Inside a robot's wrist, a short spindle carries a bevel gear, and two ball bearings guide it. This part holds both bearings in line, so that spindle and bearings go in as one unit. Positions in mm along the spindle, from the gear's apex.
- Front bearing: 47 outside, from 66 to 78. Rear bearing: 47 outside, from 187 to 196.
- The spindle between them is up to 30 across.
- The wrist has a machined bore of 62 from 150 to 204, where the part enters. Ahead of that is a rough cast hole of 58.
- The gear loads the front bearing with 2.6 kN and pushes the spindle rearward with 0.5 kN.
- Both outer rings must slide in by hand and stay round.
- 1,000 a year.

I turn this from C45 tube and bore a seat from each end. The bore between them stays at the tube's 38.1, which leaves a shoulder behind each outer ring; the front one takes the gear's thrust.

The hold in the wrist is the delicate point. A press fit over the whole length would squeeze the bearing seats. So only a band from 150 to 176 is pressed in, 62.06 in the 62 bore, where the wall is 12 thick. It ends 11 mm short of the rear bearing. Behind it the outside drops to 61, clear of the bore.

Ahead of the band the sleeve is 56 across and passes through the rough hole with 1 mm all round. That leaves 4.5 mm of wall round the front bearing, which stands free of the casting. Chamfers at the mouths lead the rings in.

The model, in build123d:

```python
"""Bearing sleeve."""

import math
from build123d import *

SNUG = 0.01
BEARINGS = {"6004": (20, 42, 12), "6005": (25, 47, 12), "6010": (50, 80, 16), "61906": (30, 47, 9), "61908": (40, 62, 12), "61818": (90, 115, 13)}
CUT = Mode.SUBTRACT


def polar(radius, angle):
    return radius * math.cos(math.radians(angle)), radius * math.sin(math.radians(angle))


SLEEVE_D, SLEEVE_FIT, SLEEVE_SPAN, SLEEVE_BAND = 62, 0.06, (66, 196), (150, 176)  # it is pressed in on this band only, clear of both bearings, whose outer rings slide in
SLEEVE_R, SLEEVE_FLOORS = (BEARINGS["6005"][1] + SNUG) / 2, (SLEEVE_SPAN[0] + BEARINGS["6005"][2], SLEEVE_SPAN[1] - BEARINGS["61906"][2])
BEARING_SLEEVE = [(SLEEVE_R, SLEEVE_SPAN[0], 0.5), (28, SLEEVE_SPAN[0], 0.5), (28, SLEEVE_BAND[0]), ((SLEEVE_D + SLEEVE_FIT) / 2, SLEEVE_BAND[0], 0.5), ((SLEEVE_D + SLEEVE_FIT) / 2, SLEEVE_BAND[1]),
                  (SLEEVE_D / 2 - 0.5, SLEEVE_BAND[1] + 1), (SLEEVE_D / 2 - 0.5, SLEEVE_SPAN[1], 0.5),
                  (SLEEVE_R, SLEEVE_SPAN[1], 0.5), (SLEEVE_R, SLEEVE_FLOORS[1]), (19.05, SLEEVE_FLOORS[1]), (19.05, SLEEVE_FLOORS[0]), (SLEEVE_R, SLEEVE_FLOORS[0])]


def chamfered(outline):
    """The corners (r, z) of an outline; a third number chamfers that corner."""
    points = []
    for before, (r, z, *size), after in zip(outline[-1:] + outline[:-1], outline, outline[1:] + outline[:1]):
        for other in (before, after) if size else ():
            share = size[0] / math.dist((r, z), other[:2])
            points.append((r + (other[0] - r) * share, z + (other[1] - z) * share))
        if not size:
            points.append((r, z))
    return points


class Turned(BasePartObject):
    """An outline (r, z) revolved about z, all round or through an arc."""

    def __init__(self, outline, arc=(0, 360), mode=Mode.ADD):
        section = Face(Wire.make_polygon([(*polar(r, arc[0]), z) for r, z in chamfered(outline)]))
        super().__init__(Solid.revolve(section, arc[1] - arc[0], Axis.Z), mode=mode)


def drill(holes):
    """Cuts the holes from the part that is being built, with their points and countersinks."""
    bits = []
    for hole in holes:
        wide, point = (hole.tap or hole.d) / 2, 0 if hole.through else hole.d / 2 / math.tan(math.radians(59))
        outline = [(0, 0), (hole.mouth / 2, 0), (wide, wide - hole.mouth / 2)] if hole.mouth else [(0, 0), (wide, 0)]
        if hole.tap:
            outline += [(wide, -hole.tap_depth), (hole.d / 2, -hole.tap_depth)]
        outline += [(hole.d / 2, -hole.depth), (0, -hole.depth - point)]
        bits.append(hole.at * Solid.revolve(Face(Wire.make_polygon([(r, 0, z) for r, z in outline])), 360, Axis.Z))
    add(bits, mode=CUT)


outline = BEARING_SLEEVE
holes = ()

with BuildPart() as part:
    Turned(outline)
    if holes:
        drill(holes)

result = part.part
```
